Close the top of a see-through gearmotor for a classroom toy; 20,000 a year. Datum: output axis at (0, 0), heights from the table, mm.

- Below: frame rim, x −9 to 20.9, y ±9, corners 2.5, ends at 21.
- Above: 3 mm base plate, from 24. Its 4 mm holes at (−6, 0) and (24, ±6) are yours; the motor's reaction is 55 mN·m. Rivets at x 24 need 3 mm of plate with 5 x 0.7 counterbores.
- Guide the output's 5 mm journal, 22.5 to 23.9.
- Hold two 1 mm axles ending at 23.3. At (9.22, 2.04) the top gear, 9.5 across, ends at 22.5; at (6.68, −3.06), at 21.0. Keep both down.
- Four 1.7 mm screws, heads 3.2 x 1.4, at x −6.5 and 18.4, y ±6.5.
- Grip two 1.1 mm wires, side by side in the frame's slot at x 20.9: 3.8 wide about y −2.2, floor at 18.85.

The lid has to be clear, tough under screws, and accurate at three bearings. Injection-moulded polycarbonate gives all three.

The roof is 1.4 mm thick, from 22.6 to 24. It carries the journal in a 5.1 mm bore and the axles in blind 1.02 mm seats. Its underside stops the higher gear after 0.1 mm. The lower gear needs a small boss that reaches down to 21.1, set on the side away from the other axle so that it misses the 9.5 mm wheel.

A 3.9 mm peg, 2.3 mm high, enters the base hole at (−6, 0). With a rivet at (24, 6), 30.6 mm away, it takes the reaction as 55 / 30.6 = 1.8 N. The peg is cored out to keep its wall thin.

Screw heads sit at 22.4 in recesses open to the outside, 0.2 mm below the top, so the base lies flat. A tongue drops into the frame's slot to 19.75. It leaves 0.9 mm for the 1.1 mm wires, and so grips them.

CAD program (build123d, mm):

```python
"""Gearbox lid."""

import math
from build123d import *

PITCH = 6
T = 3
HOLE = 4
CBORE, CBORE_DEPTH = 5, 0.7
WEB = T - CBORE_DEPTH  # from a plate's face to the ledge that a rivet's barb catches
BASE_Z = 24
CASE_X0, CASE_X1, CASE_W, CASE_R, CASE_WALL = -9, 20.9, 18, 2.5, 1.2
DRAFT = 0.5
LID_Z = 21
ROOF_Z = 22.6
CASE_LUGS = [(4 * PITCH, PITCH), (4 * PITCH, -PITCH)]
CASE_PEG = (-PITCH, 0)
CASE_PEG_D = 3.9
CASE_SCREWS = [(x, y * (CASE_W / 2 - CASE_R)) for x in (CASE_X0 + CASE_R, CASE_X1 - CASE_R) for y in (-1, 1)]
SCREW_HEAD = 3.2
SCREW_CLEAR = 1.9
BOSS_D = 3.8
CASE_SCREW_Z = BASE_Z - 1.6
MOTOR_X = 15.5
LEAD_Z = 19.3
WIRE, LEAD_SQUEEZE, LEAD_EXIT_Y, LEAD_EXIT_W = 1.1, 0.2, -2.2, 3.8  # AWG 26, the thickest that a JST ZH contact takes
MODULE = 0.3
MOTOR_TEETH, FIRST_TEETH, PINION_TEETH, WHEEL_TEETH, OUTPUT_TEETH = 14, 30, 11, 27, 38
WHEEL_T = 1.2
STAGE_DROP = 1.5
TOP_GEAR_Z = 21.3
AXLE_L = 14
AXLE_Z = 9.3
AXLE_SEAT = 1.02
REAR_AXLE_ANGLE = 162
NECK_JOURNAL = 5
JOURNAL_PLAY = 0.1
ON_FLOOR = (Align.CENTER, Align.CENTER, Align.MIN)
HANGING = (Align.CENTER, Align.CENTER, Align.MAX)


def polar(radius, angle, about=(0, 0)):
    return about[0] + radius * math.cos(math.radians(angle)), about[1] + radius * math.sin(math.radians(angle))


def centres(teeth, other):
    return MODULE * (teeth + other) / 2


def heading(a, b):
    return math.degrees(math.atan2(b[1] - a[1], b[0] - a[0]))


REAR_AXLE = polar(centres(MOTOR_TEETH, FIRST_TEETH), REAR_AXLE_ANGLE, (MOTOR_X, 0))
LAST_CENTRES, STAGE_CENTRES, REAR_REACH = centres(PINION_TEETH, OUTPUT_TEETH), centres(PINION_TEETH, WHEEL_TEETH), math.hypot(*REAR_AXLE)
FRONT_AXLE = polar(LAST_CENTRES, heading((0, 0), REAR_AXLE) - math.degrees(math.acos((LAST_CENTRES**2 + REAR_REACH**2 - STAGE_CENTRES**2) / (2 * LAST_CENTRES * REAR_REACH))))
STAGE_Z = [TOP_GEAR_Z - k * STAGE_DROP for k in range(4)]  # underside of each wheel


def rivet_holes(places, bore=HOLE, cbore=CBORE):
    """Holes counterbored on both faces, through a plate whose middle plane passes through the places."""
    with Locations(*places):
        Cylinder(bore / 2, T, mode=Mode.SUBTRACT)
        with Locations((0, 0, (T - CBORE_DEPTH) / 2), (0, 0, (CBORE_DEPTH - T) / 2)):
            Cylinder(cbore / 2, CBORE_DEPTH, mode=Mode.SUBTRACT)


def post(places, d, z0, z1, taper=0, mode=Mode.ADD):
    """Round bosses or holes from z0 to z1, d across at z0."""
    radius, height = d / 2, abs(z1 - z0)
    with Locations(*[Pos(x, y, z0) * Rot(180 * (z1 < z0), 0, 0) for x, y in places]):
        if taper:
            Cone(radius, radius - height * math.tan(math.radians(taper)), height, align=ON_FLOOR, mode=mode)
        else:
            Cylinder(radius, height, align=ON_FLOOR, mode=mode)


def case_outline(z, lugs=False, inset=0):
    with BuildSketch(Plane.XY.offset(z)) as outline:
        with Locations(((CASE_X0 + CASE_X1) / 2, 0)):
            RectangleRounded(CASE_X1 - CASE_X0 - 2 * inset, CASE_W - 2 * inset, CASE_R - inset)
        if lugs:
            with Locations(*CASE_LUGS):
                Circle(PITCH / 2)
                Rectangle(PITCH, PITCH, align=(Align.MAX, Align.CENTER))
    return outline.sketch


def case_room(z, boss=BOSS_D):
    with BuildSketch(Plane.XY.offset(z)) as room:
        with Locations(((CASE_X0 + CASE_X1) / 2, 0)):
            Rectangle(CASE_X1 - CASE_X0 - 2 * CASE_WALL, CASE_W - 2 * CASE_WALL)
        with Locations(*CASE_SCREWS):
            RectangleRounded(boss, boss, boss / 2 - 0.01, mode=Mode.SUBTRACT)
        with Locations(*[(x + math.copysign(CASE_R / 2, x), y) for x, y in CASE_SCREWS]):
            Rectangle(CASE_R, boss, mode=Mode.SUBTRACT)
        with Locations(*[(x, y + math.copysign(CASE_R / 2, y)) for x, y in CASE_SCREWS]):
            Rectangle(boss, CASE_R, mode=Mode.SUBTRACT)
    return room.sketch


def screw_recesses():
    """The lid's screws lie in recesses that are open to the outside"""
    wide = SCREW_HEAD + 0.2
    with BuildSketch(Plane.XY.offset(CASE_SCREW_Z)) as recesses:
        for x, y in CASE_SCREWS:
            corner = CASE_R if x < 0 else 0
            with Locations((x - corner / 2, y + math.copysign(CASE_R / 2, y))):
                RectangleRounded(wide + corner, wide + CASE_R, wide / 2 - 0.1)
    return recesses.sketch


with BuildPart() as lid:
    extrude(case_outline(LID_Z, lugs=True), BASE_Z - LID_Z)
    extrude(case_room(LID_Z, SCREW_HEAD + 2.2), ROOF_Z - LID_Z, mode=Mode.SUBTRACT)
    post([CASE_PEG], CASE_PEG_D, BASE_Z, BASE_Z + WEB)
    chamfer(lid.edges().group_by(Axis.Z)[-1], 0.3)
    post([CASE_PEG], CASE_PEG_D / 2, BASE_Z + WEB, BASE_Z, DRAFT, Mode.SUBTRACT)
    post([polar(1.3, heading(REAR_AXLE, FRONT_AXLE), FRONT_AXLE)], 1.3, ROOF_Z, STAGE_Z[1] + WHEEL_T + 0.1)  # holds down the gears on the front axle
    with Locations((CASE_X1 - CASE_WALL / 2, LEAD_EXIT_Y, LID_Z)):  # grips the lead
        Box(CASE_WALL, LEAD_EXIT_W - 0.3, LID_Z - LEAD_Z - (WIRE - LEAD_SQUEEZE) / 2, align=HANGING)
    rivet_holes([(*at, BASE_Z - T / 2) for at in CASE_LUGS])
    post([(0, 0)], NECK_JOURNAL + JOURNAL_PLAY, ROOF_Z, BASE_Z, mode=Mode.SUBTRACT)
    post([FRONT_AXLE, REAR_AXLE], AXLE_SEAT, ROOF_Z, AXLE_Z + AXLE_L + 0.04, mode=Mode.SUBTRACT)
    post(CASE_SCREWS, SCREW_CLEAR, LID_Z, BASE_Z, mode=Mode.SUBTRACT)
    extrude(screw_recesses(), BASE_Z - CASE_SCREW_Z, mode=Mode.SUBTRACT)

result = lid.part
```
